A pupil pushes this wheel centre onto a steel axle with a thumb, and a soft tyre is already on it. Distances run outward from the tyre's inner side.

- Axle: 2 mm, plain, chamfered 0.3. Its end must stop at 5.2 mm and stay covered.
- A loose spacer or a gear bears on the hub at -1.35 mm. The gear has gate marks outside a 3.6 mm circle, which the hub must not touch.
- Tyre, 8 mm wide: bore 14.5 mm, with a groove 0.4 deep and 2.4 wide centred at 3.2 mm; from 6.4 mm outward the bore is 13.5. It should sit stretched by 0.5 mm on diameter.
- Loads: 47 N across the axle at 3.9 mm for a moment; 0.67 mN m of drive torque.
- Push to fit: 50 N at most.
- It should look like a car wheel. 200,000 a year.

The hub has to grip a plain axle for good after one push of a thumb. I mould it in polypropylene, which bears a lasting stretch round the bore without cracking.

The blind bore is 2.05 mm and only guides the axle. Its last 2 mm narrow to 1.95 and do the gripping, right under the tyre's load. I expect about 40 N to push it home, which at 1 mm radius holds some 40 mN m, far above the drive torque. The bore's end sets the wheel's position and covers the steel.

The boss stands out 1.35 mm and ends in a land 3.6 mm across, inside the ring of gate marks. The rim is 15 mm across, with a bead 0.4 mm high that keeps the tyre from walking off.

Behind the face the hub is a cup with walls of about 0.8 mm, which saves material and cools fast. Ten drafted windows leave five pairs of spokes, and five small recesses suggest wheel nuts.

The model, in CadQuery:

```python
"""Wheel hub."""

from math import asin, cos, degrees, hypot, radians, sin, sqrt, tan
import cadquery as cq

DRAFT = 1
LEAD_IN = 0.3
ROOT_R = 0.4  # inside corners of the mouldings
AXLE_D, AXLE_L = 2, 50
END_FLOAT = 0.5  # it sets itself: the hubs bottom on the axle's ends, and collars and gear lie against their bosses
PLATE_W = 30
COLLAR_L = 3.2
THRUST_X = (PLATE_W + END_FLOAT) / 2
WHEEL_X = 19.8
HUB_D, HUB_W, HUB_WALL = 15, 7.8, 0.8
FACE_D, FACE_STEP, FACE_DISH, FACE_DEPTH = 14, 6.4, 0.7, 3
BEAD_Z, BEAD_W, BEAD_H = 3.2, 2.4, 0.4  # keeps the tyre on
HUB_BOSS_D, HUB_BOSS_OUT = 5, WHEEL_X - THRUST_X - COLLAR_L
HUB_LAND_D, HUB_LAND_H = 3.6, 0.5  # the boss ends in a land, which leaves room round it for the gear's gate marks
HUB_BORE, HUB_GRIP_D, HUB_GRIP_L, HUB_BORE_END = AXLE_D + 0.05, AXLE_D - 0.05, 2, AXLE_L / 2 - WHEEL_X
SPOKE_PAIRS = 5
WIDE_WINDOW = (3, 0.6, 36)  # radius and round of the inner end, degrees at the rim
NARROW_WINDOW = (3.7, 0.45, 21)
NUT_D, NUT_H, NUT_CIRCLE = 1.1, 0.5, 1.85
FACE_FLOOR_D, HUB_CAP_D, HUB_CAP_H, SPOKE_EDGE = 4, 2.2, 0.25, 0.15


def lean(height, angle=DRAFT):
    return height * tan(radians(angle))


def polar(r, angle):
    return r * cos(radians(angle)), r * sin(radians(angle))


def rim_profile(less=0):
    """The outside of the hub, from its inner face to its outer one: the tyre's seat."""
    r, face_r = HUB_D / 2 - less, FACE_D / 2 - less
    return [(r - lean(BEAD_Z), 0), (r, BEAD_Z - BEAD_W / 2), (r + BEAD_H, BEAD_Z - BEAD_W / 4), (r + BEAD_H + lean(BEAD_W / 4), BEAD_Z),
            (r + BEAD_H, BEAD_Z + BEAD_W / 4), (r, BEAD_Z + BEAD_W / 2), (r - lean(FACE_STEP - BEAD_Z), FACE_STEP),
            (face_r, FACE_STEP), (face_r - lean(HUB_W - FACE_STEP), HUB_W)]


def spoke_window(inner_r, round_r, span):
    """An opening between two spokes, along x, drafted toward the inside of the wheel."""
    rim_r = FACE_D / 2 - HUB_WALL
    corner = polar(rim_r, span / 2)
    flank = degrees(asin(corner[1] / hypot(corner[0] - inner_r, corner[1])) - asin(round_r / hypot(corner[0] - inner_r, corner[1])))
    touch = (inner_r - round_r * sin(radians(flank)), round_r * cos(radians(flank)))
    outline = (
        cq.Sketch()
        .arc(touch, (inner_r - round_r, 0), (touch[0], -touch[1]))
        .segment((touch[0], -touch[1]), (corner[0], -corner[1]))
        .arc((corner[0], -corner[1]), (rim_r, 0), corner)
        .segment(corner, touch)
        .assemble()
        .vertices(">X")
        .fillet(0.4)
    )
    return cq.Workplane("XY", origin=(0, 0, HUB_W)).placeSketch(outline).extrude(-(FACE_DEPTH + ROOT_R), taper=DRAFT)


wide, narrow = spoke_window(*WIDE_WINDOW), spoke_window(*NARROW_WINDOW)
back, floor, grip_z, boss_z = HUB_W - FACE_DEPTH, HUB_W - FACE_DISH, HUB_BORE_END - HUB_GRIP_L, HUB_LAND_H - HUB_BOSS_OUT
rim_r, cup_r, boss_r, bore_r, grip_r = FACE_D / 2 - HUB_WALL, HUB_D / 2 - HUB_WALL, HUB_BOSS_D / 2, HUB_BORE / 2, HUB_GRIP_D / 2

# a low cap in the middle of the face
cap_top = floor + HUB_CAP_H
cap_r = ((HUB_CAP_D / 2) ** 2 + HUB_CAP_H ** 2) / (2 * HUB_CAP_H)
cap_mid = (HUB_CAP_D / 4, cap_top - cap_r + sqrt(cap_r ** 2 - (HUB_CAP_D / 4) ** 2))

hub = (
    cq.Workplane("XZ")
    .polyline([(0, HUB_BORE_END), (grip_r, HUB_BORE_END), (grip_r, grip_z), (bore_r, grip_z - LEAD_IN),
               (bore_r, LEAD_IN - HUB_BOSS_OUT), (bore_r + LEAD_IN, -HUB_BOSS_OUT), (HUB_LAND_D / 2, -HUB_BOSS_OUT), (HUB_LAND_D / 2, boss_z), (boss_r, boss_z),
               (boss_r + lean(back - boss_z), back), (cup_r - lean(back), back), (cup_r, 0), *rim_profile()])
    .lineTo(rim_r + 0.2, HUB_W)
    .tangentArcPoint((FACE_FLOOR_D / 2, floor), relative=False)
    .lineTo(HUB_CAP_D / 2, floor)
    .threePointArc(cap_mid, (0, cap_top))
    .close()
    .revolve(360, (0, 0, 0), (0, 1, 0))
)
middle_r = (boss_r + cup_r) / 2
hub = hub.edges("%CIRCLE").filter(lambda e: abs(e.Center().z - back) < 1e-4 and e.radius() > middle_r).fillet(ROOT_R / 2)
hub = hub.edges("%CIRCLE").filter(lambda e: abs(e.Center().z - back) < 1e-4 and e.radius() < middle_r).fillet(ROOT_R)

# wide and narrow windows in turn, with round edges toward the outside
for window, start in ((wide, 0), (narrow, 180 / SPOKE_PAIRS)):
    for i in range(SPOKE_PAIRS):
        hub = hub.cut(window.rotate((0, 0, 0), (0, 0, 1), start + i * 360 / SPOKE_PAIRS))


def is_spoke_edge(edge):
    """Whether an edge lies round a window, on the outer face."""
    c = edge.Center()
    return c.z > floor - SPOKE_EDGE and WIDE_WINDOW[0] - WIDE_WINDOW[1] < hypot(c.x, c.y) < rim_r


hub = hub.edges().filter(is_spoke_edge).fillet(SPOKE_EDGE)

# mock wheel nuts
nuts = (
    cq.Workplane("XY", origin=(0, 0, floor))
    .polarArray(NUT_CIRCLE, 180 / SPOKE_PAIRS, 360, SPOKE_PAIRS)
    .circle(NUT_D / 2)
    .extrude(NUT_H, both=True)
)

result = hub.cut(nuts)
```
